These sheets form the 30.5 mm long stator core of an eight-pole servo motor that runs at 4,000 rpm; 73,200 are needed a year. All sizes are from the motor's axis. The rotor is 22.0 mm across, needs a running gap of at least 0.3 mm and gives a field of about 1 T at its surface. The housing's bore is 50.85 mm, with a keyway 3.4 mm wide that reaches a radius of 26.8 mm. Twelve coils, one on each tooth, are wound in place by a needle with 0.315 mm wire. Plastic end pieces locate on the core with three 1.4 mm pegs at a radius of 23.3 mm, at 0, 150 and 210 degrees from a tooth opposite the keyway.

At 4,000 rpm eight poles give 267 Hz, which 0.5 mm M400-50A sheet handles; 61 sheets make the stack. The quantity pays for a progressive die.

The bore is 22.8 mm, for a gap of 0.4 mm. A tooth collects 2 × 11 / 4 × sin 60° = 4.8 T mm of flux from a 1 T field, so its 3.2 mm width runs at 1.5 T, just below saturation. The sides of each tooth are parallel, which keeps that value along its length. The yoke is 3.6 mm deep and works at about half of it, which leaves room for the 1.6 mm peg holes.

Slot mouths of 1.6 mm let the winding needle's wire in. The outside is 50.8 mm, a close fit for bonding. A key 3 mm wide, out to 26.3 mm, sets every sheet's angle with 0.2 mm of play a side.

The part in build123d (millimetres):

```python
"""Stator lamination."""

import math
from build123d import *

SLOTS = 12
SHEET_T = 0.5
STATOR_D, STATOR_BORE = 50.8, 22.8
TOOTH_W, MOUTH_W, SLOT_FROM, SLOT_TO, SLOT_R, TIP_R = 3.2, 1.6, 12.8, 21.8, 0.8, 0.25
HALF_PITCH = 180 / SLOTS
KEY_W, KEY_TO, KEY_R = 3, 26.3, 0.4
PEG_R = 23.3
PEG_ANGLES = (0, 150, 210)
PEG_HOLE_D = 1.6


def tan(degrees):
    return math.tan(math.radians(degrees))


def polar(radius, degrees):
    return radius * math.cos(math.radians(degrees)), radius * math.sin(math.radians(degrees))


def flank(x, inset=0):
    """Half the width of a slot that lies along +x, less an inset square to the tooth."""
    return x * tan(HALF_PITCH) - (TOOTH_W / 2 + inset) / math.cos(math.radians(HALF_PITCH))


SLOT_SIDE = [(STATOR_BORE / 2 - 1, MOUTH_W / 2, 0), (SLOT_FROM, MOUTH_W / 2, TIP_R), (SLOT_FROM, flank(SLOT_FROM), TIP_R), (SLOT_TO, flank(SLOT_TO), SLOT_R)]
SLOT_OUTLINE = [(x, -y, r) for x, y, r in SLOT_SIDE] + SLOT_SIDE[::-1]


def rounded_outline(points):
    """A sketch through (x, y, corner radius) points."""
    with BuildSketch() as sketch:
        with BuildLine():
            Polyline([p[:2] for p in points], close=True)
        make_face()
        for x, y, radius in points:
            if radius:
                fillet(sketch.vertices().sort_by_distance((x, y, 0))[0], radius)
    return sketch.sketch


def slotted_ring(outside, bore):
    slot = rounded_outline(SLOT_OUTLINE)
    with BuildSketch() as ring:
        Circle(outside / 2)
        Circle(bore / 2, mode=Mode.SUBTRACT)
        with PolarLocations(0, SLOTS, start_angle=HALF_PITCH):
            add(slot, mode=Mode.SUBTRACT)
    return ring.sketch


with BuildPart() as sheet:
    with BuildSketch():
        add(slotted_ring(STATOR_D, STATOR_BORE))
        with Locations((-KEY_TO, 0)):
            RectangleRounded(KEY_W, KEY_W, KEY_R, align=(Align.MIN, Align.CENTER))
        with Locations([polar(PEG_R, angle) for angle in PEG_ANGLES]):
            Circle(PEG_HOLE_D / 2, mode=Mode.SUBTRACT)
    extrude(amount=SHEET_T)

result = sheet.part
```
